This is the right-hand shell of a hand-held texture spray gun; with the left shell it forms head, pistol grip and hopper spigot. Measured back from the orifice plate's rear face and up from the spray axis, it half-encloses an outlet ring (22 mm diameter, 0 to 6.5), two bushes (16 diameter, 16 long, flange 22 × 3) starting at 44.5 and 112, M5 hexagon-head studs at +23.5 and −21.5, and an 11 mm wide trigger that slides 15 mm and leaves downwards from 62. A valve socket on the spray axis slides with it: its 13 mm neck starts at 132 and its hexagon, 17 across flats, at 138. A hopper neck, bore 51 and outside 56, stands upright at 33 with its end at +38.5, and brings 120 N. A hose clamp 12.7 wide holds it from +42 up. The left shell has M4 nuts, seated 8 from the joint for 20 mm cap screws, at (9, 30), (53.5, 19.5), (29, −21.5), (133.5, 11) and (117, −61.5), with a round 8.6 locating seat at the third and an 8.6 × 9.4 slot at the last. Gritty, wet compound fills the head; 6,000 a year.

The shell has a chamber, a hollow grip and many seats, all open towards the joint, so at 6,000 a year it is die-cast in aluminium A380. Walls are about 3 mm, with 1.5° draft outside and 3° on the cores. Two places would drag in the die if they were left square. So the flat sides of the stud pockets open 3° towards the joint, which adds 0.25 mm at each end and 0.12 mm at each side, and the top of the spigot's collar is a 3° cone, 0.14 mm lower at its rim; the hopper's neck stands on its inner edge. At the joint this leaves a 0.7 mm web between the upper pocket and the first screw's hole. Should it not fill, it only joins two recesses that hold no compound.

Casting alone won't put two bushes in line. Their seats are cast 0.4 mm small in radius and milled in one pass, left 0.015 mm shallow so that the screws clamp the bushes. The front land is cast with 0.6 mm of stock and faced flat for the plate.

Two hollow dowels, 8.5 mm across and 2.5 high, surround the third and last screws and enter the left shell's seats, so locating takes no extra room. Hexagon pockets trap the stud heads. The trigger slot leaves 0.3 mm a side, which stops the trigger from swinging.

The half spigot is 50.8 mm across, with three 0.5 mm barbs above a 56 mm collar that carries the hopper. Ribs 0.8 mm high give a wet glove hold on the grip.

The model, in FreeCAD:

```python
"""Right half.

x runs back from 1.5 mm behind the orifice plate's rear face, y is up from the spray axis, and the joint is at z = 0.
The half is built above the joint and mirrored to lie below it.
"""

from math import cos, radians, sin, tan
import FreeCAD as App
import Part
from FreeCAD import Vector

PLAY = 0.1
M4_HOLE = 4.4
M5_HOLE = 5.5
BOLT_AF = 8
BOLT_HEAD = 3.5
BUSH_D, BUSH_LENGTH, BUSH_FLANGE_D, BUSH_FLANGE = 16, 16, 22, 3  # ISO 2795 flanged bush
CLAMP_Z = 42
WALL, DRAFT, CORE_DRAFT, RELIEF_DRAFT, EDGE = 3, 1.5, 3, 30, 1
HEAD_LENGTH, HEAD_TOP, HEAD_BOTTOM = 60.5, 37.5, -27.5
CHEEK_HALF, CHEEK_LEAN = 21.5, 11  # half width on the axis; the head widens upward
FACE_X, FACE_HALF, FACE_STOCK = -1.5, 13, 0.6  # faced land under the plate
TAIL_START, TAIL_END, TAIL_R, TAIL_TAPER = 57, 143.5, 17, 9
THROAT = [(22, -32), (48, -20, 60), (78, -25), (78, -34)]
GRIP = [(62, -6, 6.5), (62, -19, 6.5), (81.5, -25.5, 22), (114, -96, 25), (113.5, -127.5, 8), (143, -121.5, 18), (154.5, -104, 20),
        (111.5, -6, 6.5)]
GRIP_HALF, GRIP_ROUND, GRIP_BLEND = 12, 5, 3
RIB_X, RIB_Z, RIB_RAKE, RIB_PITCH, RIB_WIDTH, RIB_HEIGHT = 90, -30, 24, 3.6, 2.4, 0.8
RIB_LENGTH, RAKED_RIBS, HEEL_RIBS = 23, 21, [22.5, 21.5, 19, 13.5]
PANEL_AT, PANEL_SIZE, PANEL_DEPTH = (34.5, 3), (57, 16.5, 5), 0.5
NECK_D, SKIN = 56, 2.5
NECK_BORE, NECK_PLAY = NECK_D - 2 * SKIN, 0.2  # bored to size, the neck slips on down to a collar, and the clamp draws it into the barbs
SPIGOT_X, SPIGOT_D, SPIGOT_TOP, INLET_D, INLET_Z = 31.5, NECK_BORE - NECK_PLAY, 57, 27, 29.5
BARBS, BARB_PITCH, BARB_DEPTH, BARB_LAND = 3, 5, 0.5, 0.3
SCREWS = [(7.5, 30), (52, 19.5), (27.5, -21.5), (132, 11), (115.5, -61.5)]
SCREW_WELL, SCREW_SEAT, BOSS_D = 8.5, 8, 12.5
DOWELS, DOWEL_D, DOWEL = SCREWS[2::2], 8.5, 2.5  # hollow dowels, cast on the right half round two screws
CHAMBER = [(6.5, -16.5, 2.5), (28, -16.5, 3), (33, -20, 3), (48, -19, 3), (48, 23.5, 3), (57, 29, 3), (57, 34.5, 3), (12, 34.5, 3), (12, 26, 2), (6.5, 23, 3)]
CHIN_POCKET = [(6.5, -24.5, 2), (20.5, -24.5, 2), (20.5, -18.5, 2), (6.5, -18.5, 2)]
TRIGGER_ROOM = [(53.5, -18.5, 3), (115.5, -26, 3), (115.5, 30, 3), (60, 30, 3), (60, 20, 3), (53.5, 15, 3)]
TAIL_ROOM = [(121, -20, 2), (140.5, -20, 2), (140.5, 20, 2), (121, 20, 2)]
TRIGGER_SLOT = [(59, -12, 2), (59, -51, 2), (86, -51, 2), (98, -45.5, 2), (98, -12, 2)]
SADDLES = [[(49, -11.5), (56, -11.5, 2), (56, 19.5), (49, 19.5)], [(113, -11.5, 1), (120.5, -11.5), (120.5, 11.5), (113, 11.5, 1)]]
SEAT_STOCK, SEAT_NIP = 0.4, 0.03  # the body screws clamp the bushes in the saddles
CHIN_DEPTH, STUD_SEAT = 13.5, 1
PLATE_Z = 23.5
CLIP_Z = -21.5
RING_D = 22
RING_LENGTH = 6.5
RING_SHOULDER_D = 19
SOCKET_X = 130.5
SOCKET_HEX = 136.5
BUSH_X = (43, 110.5)  # the flanges' front faces
TAIL_BORE, TAIL_MOUTH = 14, 20.6  # room for the socket's neck and hexagon
TRIGGER_WIDTH = 11
NECK_Z = 38.5


def outline(corners):
    """A closed wire through corners (x, y) or (x, y, radius)."""
    points = [Vector(*c[:2]) for c in corners]
    turns = []
    for corner, at, before, after in zip(corners, points, points[-1:] + points[:-1], points[1:] + points[:1]):
        radius = corner[2] if len(corner) > 2 else 0
        if not radius:
            turns.append([at])
            continue
        a, b = (before - at).normalize(), (after - at).normalize()
        half = a.getAngle(b) / 2
        reach = radius / tan(half)
        turns.append([at + a * reach, at + (a + b).normalize() * (radius / sin(half) - radius), at + b * reach])
    edges = []
    for turn, following in zip(turns, turns[1:] + turns[:1]):
        if len(turn) == 3:
            edges.append(Part.Arc(*turn).toShape())
        edges.append(Part.LineSegment(turn[-1], following[0]).toShape())
    return Part.Wire(edges)


def grown(corners, amount):
    """The corners of an outline whose sides are moved outward; its rounds stay concentric."""
    points = [Vector(*c[:2]) for c in corners]
    pairs = list(zip(points, points[1:] + points[:1]))
    sides = [(b - a).normalize() for a, b in pairs]
    if sum(a.cross(b).z for a, b in pairs) < 0:  # clockwise
        amount = -amount
    moved = []
    for (x, y, *radius), before, after in zip(corners, sides[-1:] + sides[:-1], sides):
        turn = before.cross(after).z
        shift = (before - after) * (amount / turn)
        moved.append((x + shift.x, y + shift.y, *(r + amount if turn > 0 else r - amount for r in radius)))
    return moved


def pad(corners, depth, angle, round_off=0, inset=0):
    """An outline raised from z = 0 with draft."""
    depth -= inset
    base = outline(grown(corners, -inset))
    top = outline(grown(corners, -inset - depth * tan(radians(angle)))).translated(Vector(0, 0, depth))
    solid = Part.makeLoft([base, top], True, True)
    if round_off:
        top_face = max(solid.Faces, key=lambda face: face.CenterOfMass.z)
        solid = solid.makeFillet(round_off - inset, top_face.Edges)
    return solid


def slot(x, y, z, length, width):
    """A round-ended outline along x, centred on (x, y)."""
    r = width / 2
    left, right = x - length / 2 + r, x + length / 2 - r
    return Part.Wire([
        Part.LineSegment(Vector(left, y - r, z), Vector(right, y - r, z)).toShape(),
        Part.Arc(Vector(right, y - r, z), Vector(right + r, y, z), Vector(right, y + r, z)).toShape(),
        Part.LineSegment(Vector(right, y + r, z), Vector(left, y + r, z)).toShape(),
        Part.Arc(Vector(left, y + r, z), Vector(left - r, y, z), Vector(left, y - r, z)).toShape(),
    ])


def middle(edge):
    """The point halfway along an edge."""
    return edge.valueAt(edge.getParameterByLength(edge.Length / 2))


def rim(faces):
    """The edges round a patch of faces."""
    edges = [edge for face in faces for edge in face.Edges]
    return [edge for edge in edges if sum(edge.isSame(other) for other in edges) == 1]


def pins(points, d, start, end, taper):
    """Tapered pins along z, of diameter d at their start."""
    length = abs(end - start)
    pin = Part.makeCone(d / 2, d / 2 - length * tan(radians(taper)), length, Vector(0, 0, start), Vector(0, 0, end - start))
    # the seams are turned away from the spray axis, clear of the rooms
    return [pin.rotated(Vector(0, 0, 0), Vector(0, 0, 1), 90 if y > 0 else -90).translated(Vector(x, y, 0)) for x, y in points]


def cheek(inset=0):
    lean = radians(CHEEK_LEAN)
    return App.Placement(Vector(0, inset * sin(lean), CHEEK_HALF - inset * cos(lean)), App.Rotation(Vector(1, 0, 0), CHEEK_LEAN))


def beyond_cheek(inset=0):
    """The space outside the flat cheek, which leaves the grip alone."""
    box = Part.makeBox(2 * TAIL_END, 2 * (HEAD_TOP + WALL), CHEEK_HALF + 10, Vector(-TAIL_END, -HEAD_TOP - WALL, 0))
    box.Placement = cheek(inset)
    return box


def tail_cone(start, end, inset=0, round_off=0):
    """Half of the tail's cone; its end face is drafted."""
    radius = [TAIL_R - inset + (TAIL_END - x) * tan(radians(TAIL_TAPER)) for x in (start, end)]
    profile = outline([(start, 0), (end + 0.5, 0), (end - 0.5, radius[1], round_off), (start, radius[0])])
    return Part.Face(profile).revolve(Vector(0, 0, 0), Vector(1, 0, 0), 180)


def upright_half(profile):
    """Half of a solid of revolution about the spigot's axis, from points (radius, height)."""
    return Part.Face(outline(profile)).revolve(Vector(0, 0, 0), Vector(0, -1, 0), 180).translated(Vector(SPIGOT_X, 0, 0))


def body_outside():
    """A half before it is cored: wedge-shaped head, conical tail, ribbed grip and hopper spigot."""
    tail = tail_cone(TAIL_START, TAIL_END, round_off=3).fuse(pad(GRIP, GRIP_HALF, DRAFT, GRIP_ROUND)).removeSplitter()
    cone = max((face for face in tail.Faces if isinstance(face.Surface, Part.Cone)), key=lambda face: face.Area)
    middles = [(edge, middle(edge)) for edge in cone.Edges]
    joint = [edge for edge, at in middles if at.z > 0.01 and TAIL_START + 1 < at.x < TAIL_END - 5]
    tail = tail.makeFillet(GRIP_BLEND, joint)

    ribs = []
    narrowing = 2 * RIB_HEIGHT * tan(radians(RELIEF_DRAFT))
    for k, length in enumerate([RIB_LENGTH] * RAKED_RIBS + HEEL_RIBS):
        rake = min(k, RAKED_RIBS - 1) * RIB_PITCH * tan(radians(RIB_RAKE))
        x, y = RIB_X + rake + length / 2, RIB_Z - k * RIB_PITCH
        foot = slot(x, y, GRIP_HALF, length, RIB_WIDTH)
        crest = slot(x, y, GRIP_HALF + RIB_HEIGHT, length - narrowing, RIB_WIDTH - narrowing)
        ribs.append(Part.makeLoft([foot, crest], True, True))
    tail = tail.fuse(ribs)

    half = (
        pad([(0, HEAD_BOTTOM), (HEAD_LENGTH, HEAD_BOTTOM), (HEAD_LENGTH, HEAD_TOP, 2), (0, HEAD_TOP)], 2 * CHEEK_HALF, DRAFT)
        .fuse(tail)
        .cut(pad(THROAT, CHEEK_HALF, -DRAFT))
        .cut(beyond_cheek())
        .removeSplitter()
    )
    normal = cheek().Rotation.multVec(Vector(0, 0, 1))
    flats = [face for face in half.Faces if isinstance(face.Surface, Part.Plane) and abs(face.Surface.Axis.dot(normal)) > 1 - 1e-8]
    flat = max(flats, key=lambda face: face.Area)
    middles = [(edge, middle(edge)) for edge in flat.Edges]
    edges = [edge for edge, at in middles if 0 <= at.x <= HEAD_LENGTH + 8 and (at.x < HEAD_LENGTH or at.y < 0)]
    half = half.makeFillet(EDGE, edges)

    half = half.fuse(
        pad([(FACE_X - FACE_STOCK, HEAD_BOTTOM), (WALL, HEAD_BOTTOM), (WALL, HEAD_TOP), (FACE_X - FACE_STOCK, HEAD_TOP)], FACE_HALF, DRAFT)
    ).removeSplitter()
    r = SPIGOT_D / 2
    barb = [(r - BARB_DEPTH, 0), (r, BARB_DEPTH / 2), (r, BARB_DEPTH / 2 + BARB_LAND)]
    barbs = [(x, CLAMP_Z + 1 + k * BARB_PITCH + z) for k in range(BARBS) for x, z in barb]
    collar = NECK_Z - (NECK_D / 2 - r) * tan(radians(CORE_DRAFT))  # the collar's top is a shallow cone, for draft
    half = half.fuse(
        upright_half([(0, HEAD_TOP - WALL), (NECK_D / 2, HEAD_TOP - WALL), (NECK_D / 2, collar), (r, NECK_Z), (r, NECK_Z + 2), *barbs,
                      (r - 1.5, SPIGOT_TOP), (0, SPIGOT_TOP + 1)])
    ).removeSplitter()

    (x, y), (width, height, corner) = PANEL_AT, PANEL_SIZE
    panel = pad([(x + i * width / 2, y + j * height / 2, corner) for i, j in ((-1, -1), (1, -1), (1, 1), (-1, 1))],
                2 * PANEL_DEPTH, -RELIEF_DRAFT)
    panel.Placement = cheek(PANEL_DEPTH)
    return half.cut(panel)


def room(corners, within=None):
    """A cored pocket that ends one wall short of the outside."""
    pocket = pad(corners, CHEEK_HALF + 5, CORE_DRAFT)
    if within is not None:
        pocket = pocket.common(within)
    pocket = pocket.cut(beyond_cheek(WALL))
    floor = []
    for face in pocket.Faces:
        u0, u1, v0, v1 = face.ParameterRange
        if face.normalAt((u0 + u1) / 2, (v0 + v1) / 2).z > 0.15:
            floor.append(face)
    return pocket.makeFillet(EDGE, [edge for edge in rim(floor) if middle(edge).z > 1])


def axis_profile():
    """The cored bore from nose to tail as (x, radius); its shoulders are shallow cones, for draft."""
    ring, shoulder, seat, flange = RING_D / 2 + PLAY, RING_SHOULDER_D / 2, BUSH_D / 2 - SEAT_STOCK, BUSH_FLANGE_D / 2 + PLAY
    ring_end, flange_end, slope = FACE_X + RING_LENGTH, BUSH_X[1] + BUSH_FLANGE, tan(radians(CORE_DRAFT))
    flare = SOCKET_HEX - 2
    return [(FACE_X - 1, 0), (FACE_X - 1, ring + 0.6), (FACE_X + 1, ring), (ring_end, ring), (ring_end + (ring - shoulder) * slope, shoulder),
            (ring_end + 5, shoulder), (ring_end + 6, seat), (BUSH_X[1] - 5, seat), (BUSH_X[1], flange), (flange_end, flange),
            (flange_end + (flange - seat) * slope, seat), (BUSH_X[1] + BUSH_LENGTH, seat), (SOCKET_X, TAIL_BORE / 2), (flare, TAIL_BORE / 2),
            (flare + (TAIL_MOUTH - TAIL_BORE) / 2, TAIL_MOUTH / 2), (TAIL_END + 1, TAIL_MOUTH / 2), (TAIL_END + 1, 0)]


def body_core():
    """What the die's core leaves hollow: compound chamber, trigger room, hollow grip and the seats along the axis."""
    tail = tail_cone(BUSH_X[0], TAIL_END, WALL)
    core = (
        room(CHAMBER)
        .fuse(room(TRIGGER_ROOM, tail))
        .fuse(room(TAIL_ROOM, tail))
        .fuse(pad(CHIN_POCKET, CHIN_DEPTH, CORE_DRAFT, EDGE))
        .fuse(pad(GRIP, GRIP_HALF, CORE_DRAFT, GRIP_ROUND, WALL))
        .removeSplitter()
    )
    for corners in SADDLES:
        core = core.cut(pad(corners, CHEEK_HALF + 5, -CORE_DRAFT))
    core = (
        core.cut(pins(SCREWS, BOSS_D, 0, CHEEK_HALF + 5, -CORE_DRAFT))
        .fuse(pins(SCREWS, M4_HOLE, SCREW_SEAT, -DOWEL, -CORE_DRAFT))
        .fuse(pad(TRIGGER_SLOT, TRIGGER_WIDTH / 2 + 3 * PLAY, CORE_DRAFT))
    )
    r = SPIGOT_D / 2 - WALL
    core = core.fuse(
        upright_half([(0, INLET_Z), (INLET_D / 2, INLET_Z), (r, HEAD_TOP + WALL, 4), (r, SPIGOT_TOP - 2), (r + 1, SPIGOT_TOP + 2),
                      (0, SPIGOT_TOP + 2)])
    )
    core = core.fuse(Part.Face(outline(axis_profile())).revolve(Vector(0, 0, 0), Vector(1, 0, 0), 180))
    flat, slope = BOLT_AF / 2 + PLAY, tan(radians(CORE_DRAFT))
    deep = flat / cos(radians(30))
    side, front, rear = flat + deep / 2 * slope, STUD_SEAT - deep * slope, STUD_SEAT + BOLT_HEAD + 3 * PLAY + deep * slope
    for z in (PLATE_Z, CLIP_Z):  # pockets that trap the studs' heads; their sides and ends open towards the joint, for draft
        section = [(-side, 0), (-flat, deep / 2), (0, deep), (flat, deep / 2), (side, 0), (-side, 0)]
        head = (
            Part.Face(Part.makePolygon([Vector(0, z + across, up) for across, up in section]))
            .extrude(Vector(2 * WALL, 0, 0))
            .common(pad([(front, z - BOLT_AF), (rear, z - BOLT_AF), (rear, z + BOLT_AF), (front, z + BOLT_AF)], BOLT_AF, CORE_DRAFT))
        )
        stud = Part.makeCylinder(M5_HOLE / 2, 2 * WALL, Vector(WALL, z, 0), Vector(-1, 0, 0))
        core = core.fuse(head).fuse(stud)
    return core.removeSplitter()


outside = (
    body_outside()
    .cut(pins(SCREWS, SCREW_WELL, SCREW_SEAT, CHEEK_HALF + 8, -CORE_DRAFT))
    .fuse(pins(DOWELS, DOWEL_D, 0, -DOWEL, CORE_DRAFT))
)
casting = outside.cut(body_core()).mirror(Vector(0, 0, 0), Vector(0, 0, 1))

start, end, r = BUSH_X[0], BUSH_X[1] + BUSH_LENGTH, BUSH_D / 2
facing = Part.makeBox(10, 200, 200, Vector(FACE_X - 10, -100, -100))
bore = (
    Part.Face(outline([(start, 0), (end + r, 0), (end + r, r, r - 0.01), (start, r)]))
    .revolve(Vector(0, 0, 0), Vector(1, 0, 0), 360)
    .translated(Vector(0, 0, SEAT_NIP / 2))
)

result = casting.cut(facing).cut(bore).removeSplitter()
Part.show(result)
```
